The free end of a robot's brush roller needs a bearing holder that comes out with the roller when the owner cleans it. Datum: roller axis and the bearing's inner face, z outward.

The bearing is 5 × 11 × 5 mm, on a 5 mm rod that reaches z = 4.8. The housing's end wall, z = 2.8 to 4.6, has a notch open downward: 22.2 mm wide, its top round with a radius of 11.1 mm. The holder leaves outward through it and must not turn. Below, it stands on a removable plate 12 mm under the axis. From that plate a tongue, 8 mm wide and 4 mm high, rises between z = 1.65 and 3.65; it has to keep the holder from moving outward.

For removal the roller slides 5.6 mm outward, which brings the holder clear of the end wall, and then drops; a wall stands at z = 12.8. On the roller's side a felt washer, 21 mm across, turns with the roller to keep hair off the bearing; its face is at z = -0.2. Load is under 10 N at 1,200 rpm, among hair and fine dust. 200,000 a year.

The notch gives the outline: an arch 21.9 mm wide, with a flat foot 12 mm below the axis. It slides outward through the notch freely with 0.15 mm a side, and its straight flanks stop it from turning.

The tongue needs something to bear on, so the inner side is a 1.5 mm plate, which leaves 0.15 mm of play. Outside the plate the block is hollow and open at the bottom, and the tongue enters there. A 1.5 mm rim runs round the hollow and rides in the notch.

In the middle a 14.5 mm boss holds the bearing with 0.08 mm of press. Its outer end is closed, so hair cannot reach the bearing from that side. The block is 6.6 mm deep; slid out by 5.6 mm, it still clears the wall.

Acetal keeps its size in damp air, which matters for the bearing's seat, and slides easily in the notch. The shape draws in one direction from a simple injection mould.

The model, in build123d:

```python
"""Bearing block. Sits in the notch of the housing's end wall and stands on the removable plate, whose tongue lies just outside the block's own inner plate; y is up, z outward."""

import math
from build123d import *

DRAFT = 0.6
SEAT_TIGHT = 0.08
ROLLER_R = 18
NOTCH_R = 11.1
TRAY_Z = 6


def feature(solid, mode):
    if mode != Mode.PRIVATE:
        add(solid, mode=mode)
    return solid


def outline(*corners):
    """A sketch through corners (x, y), or (x, y, radius) where they are rounded."""
    with BuildSketch() as sketch:
        Polygon(*[(c[0], c[1]) for c in corners], align=None)
        for x, y, radius in (c for c in corners if len(c) > 2):
            fillet(sketch.vertices().sort_by_distance((x, y, 0))[0], radius)
    face = sketch.sketch.face()
    return face if face.normal_at().Z > 0 else -face


def level_edges(solid, level, axis=Axis.Z):
    """The edges that lie in the plane at that level along an axis."""
    return ShapeList(e for e in solid.edges() if all(abs((e @ t).dot(axis.direction) - level) < 1e-4 for t in (0, 0.3, 1)))


def drawn(sketch, z0, z1, mode=Mode.ADD, draft=0, on=Plane.XY, end=0):
    """Extrudes a sketch from z0 to z1 of a plane; it narrows on the way by the draft, and its far edges have the radius end."""
    solid = extrude(sketch, abs(z1 - z0), taper=draft, mode=Mode.PRIVATE)
    if end:
        solid = solid.fillet(end, level_edges(solid, abs(z1 - z0)))
    return feature(on.offset(z0) * (solid if z1 > z0 else solid.mirror(Plane.XY)), mode)


def posts(places, d, z0, z1, mode=Mode.ADD, draft=DRAFT, on=Plane.XY):
    """Drafted bosses, pins or cored holes, d across at z0."""
    height, way = abs(z1 - z0), math.copysign(1, z1 - z0)
    post = Solid.make_cone(d / 2, d / 2 - height * math.tan(math.radians(draft)), height) if draft else Solid.make_cylinder(d / 2, height)
    return feature(Compound([on * (Plane((x, y, z0), (1, 0, 0), (0, 0, way)) * post) for x, y in places]), mode)


def holes(places, d, z0, z1, on=Plane.XY):
    """Plain pin holes and seats."""
    return posts(places, d, z0, z1, Mode.SUBTRACT, 0, on)


def lead_in(places, d, z, way, size=0.4, on=Plane.XY):
    """Chamfers the mouths of holes that run from z in that way."""
    add([on * (Plane((x, y, z), (1, 0, 0), (0, 0, way)) * Solid.make_cone(d / 2 + size, d / 2 - 0.1, size + 0.1)) for x, y in places], mode=Mode.SUBTRACT)


CENTRE = [(0, 0)]

low, r = TRAY_Z - ROLLER_R, NOTCH_R - 0.15
with BuildPart() as block:
    drawn(outline((-r, low), (r, low), (r, r, r - 0.1), (-r, r, r - 0.1)), 0, 6.6)
    drawn(outline((1.5 - r, low - 1), (r - 1.5, low - 1), (r - 1.5, r - 1.5, r - 1.8), (1.5 - r, r - 1.5, r - 1.8)), 6.6, 1.5, Mode.SUBTRACT, DRAFT)
    posts(CENTRE, 14.5, 1, 6.6)
    holes(CENTRE, 11 - SEAT_TIGHT, 0, 5)  # seat of a 685 bearing
    lead_in(CENTRE, 11 - SEAT_TIGHT, 0, 1, 0.3)
    holes(CENTRE, 9, 5, 5.5)

result = block.part
```
